Five push buttons on a robot's connector plate free its brakes by hand. A button pressed by accident could let an arm sink, so they need a guard. Datum: the middle button's axis at the plate's outer face; mm.

- Buttons: 12 across, in one row at 26 pitch; their tips stand 3 proud of the plate.
- A fitter presses one button with a fingertip and holds the end one at the same time.
- A palm, a tool's side or a hose lying across them must not press any.
- Plate: 4 mm steel, with M4 threads on the row's line, 73 either side of the middle.
- An earth stud stands 105 to one side and 18 below.
- Damp hall; water must not stay on the buttons.
- 400 a year.

The guard is a block with a well round each button. At 8 mm thick it puts the tips 5 mm below its face, so a palm or a hose rests on the guard and a fingertip still reaches in.

Each well is 18 mm across, which leaves 3 mm round the button and 8 mm of metal between neighbours. The wells go right through the guard, but the plate closes their backs, and as it stands upright their floors lie level. With closed floors, water could leave only at the front, and a drop could stay in the 3 mm between a button and the floor of its well. So a slot 8 mm wide runs from each well down through the guard's lower edge, through its full thickness, and the water falls out there.

It is laser-cut from aluminium and drilled for two M4 screws. A moulded guard would need a tool that 400 a year don't justify. The outline is 160 by 34 mm with 6 mm corners. That covers the screws at both ends and stays 25 mm short of the earth stud, so a spanner still fits there.

CAD program (OpenSCAD, mm):

```openscad
// Button guard. The origin lies 12 above the middle button's axis, on the guard's outer face; y points up and z toward the plate.

$fn = 96;

CLEAR_4 = 4.5;
BUTTON_PITCH = 26;
BUTTON_Y = -12;
BUTTONS = [for (k = [2, 1, 0, -1, -2]) [k * BUTTON_PITCH, BUTTON_Y]];  // one for each brake, and last the one that enables them
GUARD_L = 160;
GUARD_W = 34;
GUARD_T = 8;
GUARD_WELL_D = 18;  // the buttons' tips lie 5 below its face
GUARD_DRAIN_W = 8;
GUARD_SCREWS = [for (side = [1, -1]) [side * (GUARD_L / 2 - 7), BUTTON_Y]];

module centred(length, width, r) {
    offset(r = r)
        square([length - 2 * r, width - 2 * r], center = true);
}

linear_extrude(height = GUARD_T)
    difference() {
        translate([0, BUTTON_Y])
            centred(GUARD_L, GUARD_W, 6);

        for (at = BUTTONS)
            translate(at) {
                circle(d = GUARD_WELL_D);
                // drain each well through the lower edge
                translate([-GUARD_DRAIN_W / 2, -GUARD_W])
                    square([GUARD_DRAIN_W, GUARD_W]);
            }

        for (at = GUARD_SCREWS)
            translate(at)
                circle(d = CLEAR_4);
    }
```
